Eight keys on a pH meter must spring back, switch and keep spills out (IP54, water and 70% ethanol, 5 to 60 °C). From the middle of the face (x right, y up, z out, mm), seven 19x9 caps sit at ±18.5,-45; ±55.5,-45; 0,-59 and ±55.5,-59, with 2 mm studs at ±5.5 along each, and a 17x17 cap at 0,-78.5 with studs at ±4,±4; their rims, 0.8 wide, end at z 0 and the hollows inside them at z 0.5, their studs end at z -2.5, and their holes are 0.25 larger all round, with 1.3 wide collars down to z -4.85. A circuit board at z -7 has contacts under the studs and rests on 5 mm bosses at 0,-45; ±72,-52; ±37,-52; ±16,-65 and ±16,-84; each key should give way at about 2.2 N, switch after 0.5 and stop after 0.8, 5,000 sets a year.

One unbroken skin under all eight caps means a spill finds no opening there. Each key hole still needs a seal round it, but all eight are moulded on the one part, where separate buttons would be eight parts to place and seal. It is compression-moulded silicone, which flexes freely from 5 to 60 °C and stands water and ethanol.

The 2 mm sheet lies on the board. Round each key runs a bead 0.6 mm high, and the collar sinks 0.45 mm into it, so clamping the board also makes the seal.

Inside the bead a sleeve fills the key hole to 0.8 mm below the face, where it stops the cap. From the sleeve a web about 0.4 mm thick slopes inward at 45°. It buckles under the finger and returns the key; the 2.2 N is to be tested.

Pads printed with carbon ink hang 0.5 mm above the board, two under each small key and four under the large one, so off-centre presses also switch. Stud holes of 1.8 mm grip the caps. Grooves 0.3 mm deep across the back let air out of the boots.

The part in CadQuery (millimetres):

```python
"""Key mat. x and y run from the middle of the face; z runs out from the mat's back on the board, 7 below the face."""

import cadquery as cq

KEY = (19, 9, 3.5)
POWER_KEY = (17, 17, 5)
KEY_PITCH, KEY_ROWS = 37, (-45, -59, -78.5)
KEYS = [(k * KEY_PITCH, KEY_ROWS[0]) for k in (-1.5, -0.5, 0.5, 1.5)] + [(k * KEY_PITCH, KEY_ROWS[1]) for k in (-1.5, 0, 1.5)]
POWER = (0, KEY_ROWS[2])
KEY_GAP, KEY_TRAVEL, CONTACT, KEY_ROOF = 0.25, 0.8, 0.5, 0.5  # a key makes contact after 0.5 of its travel
MAT = (160, 56, 2)
MAT_Y = -63
MAT_TOP = -5
MAT_BEAD = (0.7, 0.6)
PILL, STUD = 3.6, (2, 3)  # carbon contacts toward each end of a key, and the cap's studs above them
KEY_PILLS, POWER_PILLS = [(-5.5, 0), (5.5, 0)], [(x, y) for x in (-4, 4) for y in (-4, 4)]
KEYPAD = (KEY, KEYS, KEY_PILLS), (POWER_KEY, [POWER], POWER_PILLS)
MAT_BOSS = 5
MAT_SCREWS = [(0, KEY_ROWS[0])] + [(way * x, y) for x, y in ((72, -52), (KEY_PITCH, -52), (16, -65), (16, -84)) for way in (-1, 1)]  # beside the keys
MAT_BACK = MAT_TOP - MAT[2]


def disc(d, z0, z1, spots):
    """Round bosses or holes."""
    return cq.Workplane("XY", origin=(0, 0, z0)).pushPoints(spots).circle(d / 2).extrude(z1 - z0)


def slab(size, corner, z0, z1, taper=0):
    """A block or pocket with round corners, narrowed upward by the draft angle."""
    plan = cq.Sketch().rect(*size[:2]).vertices().fillet(corner)
    return cq.Workplane("XY", origin=(0, 0, z0)).placeSketch(plan).extrude(z1 - z0, taper=taper)


def grown(size, by):
    return size[0] + 2 * by, size[1] + 2 * by


def boot(size, pills):
    """A key's part of the mat: a sleeve that fills its hole to KEY_TRAVEL below the face, a thin web that buckles, and a pad with carbon-printed contacts."""
    rim, top = -MAT_BACK - KEY_TRAVEL, -MAT_BACK + KEY_ROOF

    def ring(by, z0, z1, taper=0):
        return slab(grown(size, by), size[2] + by, z0, z1, taper)

    return (
        ring(KEY_GAP + 0.3 + MAT_BEAD[0], 0, MAT[2] + MAT_BEAD[1])
        .cut(ring(KEY_GAP + 0.3, MAT[2], rim))
        .union(ring(KEY_GAP, 0, rim))
        .union(ring(-0.3, rim, top, taper=45))
        .cut(ring(-0.8, 0, rim - 0.1))
        .cut(ring(-0.8, rim - 0.1, top - 0.5, taper=45))
        .union(ring(-1.7, top - 2, top))
        .union(disc(PILL, CONTACT, top - 2, pills))
        .cut(disc(STUD[0] - 0.2, top - STUD[1] - 0.2, top, pills))
    )


# one unbroken skin under the caps: spills stay on the face
mat = slab(MAT, 5, 0, MAT[2]).translate((0, MAT_Y, 0))
mat = mat.cut(disc(MAT_BOSS + 0.2, 0, MAT[2], MAT_SCREWS))
for size, spots, pills in KEYPAD:
    opening = slab(size, size[2], 0, MAT[2])
    key_boot = boot(size, pills)
    for x, y in spots:
        mat = mat.cut(opening.translate((x, y, 0))).union(key_boot.translate((x, y, 0)))

# vents for the boots
vents = cq.Workplane("XY").pushPoints([(0, y) for y in KEY_ROWS]).rect(MAT[0], 1).extrude(0.3)

result = mat.cut(vents)
```
